- House door of a 1:87 farmhouse: brown planks, always shut, not painted.
- It goes in from behind, into a wall 2 mm thick.
- Datum: centre of the opening, at the wall's back.
- The opening is 11 mm wide and 21 mm high there, and narrows outward by 1 degree a side.
- The house floor lies directly behind the sill. Its top is 10.9 mm below the datum, only 0.4 mm lower than the sill.
- A lip on the wall's back runs 12.5 mm above the datum.
- No gap may show round the door, and nothing may stand out past the wall's face.
- Load: a light push from a finger.
- 10,000 a year.

The tight spot is the sill, where only 0.4 mm separates the opening from the floor. A full flange would hit the floor, so I cut it off 0.12 mm above. It still laps the sill by 0.28 mm, more than the door's play of 0.12 mm, and no slit opens. At the sides and top it laps 1.3 mm, and it ends 0.7 mm under the lip.

The door is solid, a 0.9 mm flange plus a 1.1 mm body, injection moulded in brown HIPS. Its face lies 0.9 mm behind the wall's.

Four V grooves, 0.28 mm deep and 2.2 mm apart, divide it into five planks. They run up and down and draw freely. A knob 1.2 mm across stands 0.6 mm high and so stays 0.3 mm inside the wall's face. The gate is on the hidden flange.

The model, in FreeCAD:

```python
"""Door."""

import math

import FreeCAD as App
import Part
from FreeCAD import Vector

wall, floor_thick = 2, 1.6
play = 0.12
draft = 1
trim_height = 0.6
window_corner = 0.8
cellar_recess = 0.9
flange, flange_lap = 0.9, 1.3
door, door_at, door_planks, door_knob = (11, 21), (0, 12.5), 5, 1.2
shingle_flank = 15
plank_gap = 0.4


def block(foot, head, bottom, top):
    """A block centred on Z, from the rectangle foot at bottom to the rectangle head at top."""
    wedge = Part.makeWedge(
        -foot[0] / 2, bottom, -foot[1] / 2, -head[1] / 2, -head[0] / 2,
        foot[0] / 2, top, foot[1] / 2, head[1] / 2, head[0] / 2,
    )
    return wedge.rotated(Vector(0, 0, 0), Vector(1, 0, 0), 90)


def frame(opening, height, corner):
    """An insert that enters its opening from behind. Its flange bears on the panel's back at Z = 0."""
    slope = math.tan(math.radians(draft))

    width, length = opening[0] + 2 * flange_lap, opening[1] + 2 * flange_lap
    lean = flange * slope
    back = block((width - 2 * lean, length - 2 * lean), (width, length), -flange, 0)

    width, length = opening[0] - 2 * play, opening[1] - 2 * play
    lean = height * slope
    core_x, core_y = width - 2 * corner, length - 2 * corner
    across = block((width, core_y), (width - 2 * lean, core_y), 0, height)
    along = block((core_x, length), (core_x, length - 2 * lean), 0, height)
    corners = []
    for i, (x, y) in enumerate([(1, 1), (-1, 1), (-1, -1), (1, -1)]):
        centre = Vector(x * core_x / 2, y * core_y / 2, 0)
        quarter = Part.makeCone(corner, corner - lean, height, centre, Vector(0, 0, 1), 90)
        corners.append(quarter.rotated(centre, Vector(0, 0, 1), 90 * i))
    plug = across.multiFuse([along] + corners).removeSplitter()

    front = max(plug.Faces, key=lambda face: face.CenterOfMass.z)
    plug = plug.makeFillet(corner / 3, front.Edges)
    return back.fuse(plug).removeSplitter()


height, board = wall - cellar_recess, door[0] / door_planks

# the flange laps the sill and clears the floor
below_floor = Part.makeBox(
    2 * door[0],
    door[1],
    10 * wall,
    Vector(-door[0], -(door_at[1] - floor_thick - play) - door[1], -5 * wall),
)

grooves = []
reach = plank_gap * math.sqrt(2) / 2
for i in range(door_planks - 1):
    x = (i - (door_planks - 2) / 2) * board
    outline = Part.makePolygon([
        Vector(x + reach, -door[1], height),
        Vector(x, -door[1], height + reach),
        Vector(x - reach, -door[1], height),
        Vector(x, -door[1], height - reach),
        Vector(x + reach, -door[1], height),
    ])
    grooves.append(Part.Face(outline).extrude(Vector(0, 2 * door[1], 0)))

knob = Part.makeCone(
    door_knob / 2,
    door_knob / 2 - trim_height * math.tan(math.radians(shingle_flank)),
    trim_height,
    Vector(2 * board, 0, height),
)

result = (
    frame(door, height, window_corner / 2)
    .cut(below_floor)
    .cut(Part.makeCompound(grooves))
    .fuse(knob)
    .removeSplitter()
)
Part.show(result)
```
